Sixteen of these go into each robot, 2,400 a year: two on every shock absorber, one to set the spring's preload and one to lock it.

The damper body has an M15×1 outside thread that starts 7.5 mm below the centre of its upper eye and runs down to 30 mm. The spring's upper end sits 14 mm below the eye's centre at the basic setting, and both collars must fit on the thread above it. The spring is 22 mm outside with 3 mm wire, and pushes with up to 375 N. The collars go on over the upper eye, which measures 13.6 mm across its corners.

The shock hangs beside a steel wall, 12 mm from its centreline. Preload is set on the bench before the shock is fitted. Dust and some damp.

Between the thread's start and the spring there are 6.5 mm, and two collars have to share them. Each is therefore 3 mm thick, which still gives three turns of the M15×1 thread. The load is no problem: 375 N over about 15π × 3 = 141 mm² is under 3 MPa in shear.

The outside is 22 mm, the same as the spring, so the whole wire is supported and 1 mm stays free to the wall beside it.

A plain ring like this is turned and parted off from 6061 bar, threaded in the same clamping. Aluminium needs no coating here. One outer edge has a 0.3 mm chamfer for the fingers. There are no spanner holes: the two collars are turned against each other on the bench, where the whole rim can be gripped.

The model, in FreeCAD:

```python
"""Preload collar."""

import FreeCAD as App
import Part
from FreeCAD import Vector

EDGE = 0.3  # the break on cut edges
DAMPER_D = 15
SPRING_D = 22
COLLAR_THICK = 3  # two collars on each shock lock each other


def turned(profile):
    """A half section of (radius, z) points, to revolve about Z."""
    points = [Vector(r, 0, z) for r, z in profile]
    return Part.Face(Part.makePolygon(points + points[:1]))


def tube_profile(bore, outside, low, high):
    return [(bore / 2, low), (outside / 2, low), (outside / 2, high), (bore / 2, high)]


section = turned(tube_profile(DAMPER_D, SPRING_D, 0, COLLAR_THICK))
collar = section.revolve(Vector(0, 0, 0), Vector(0, 0, 1), 360)

top_outer = [
    e
    for e in collar.Edges
    if isinstance(e.Curve, Part.Circle)
    and abs(e.Curve.Radius - SPRING_D / 2) < 1e-4
    and abs(e.Curve.Center.z - COLLAR_THICK) < 1e-4
]
collar = collar.makeChamfer(EDGE, top_outer)

result = collar
Part.show(result)
```
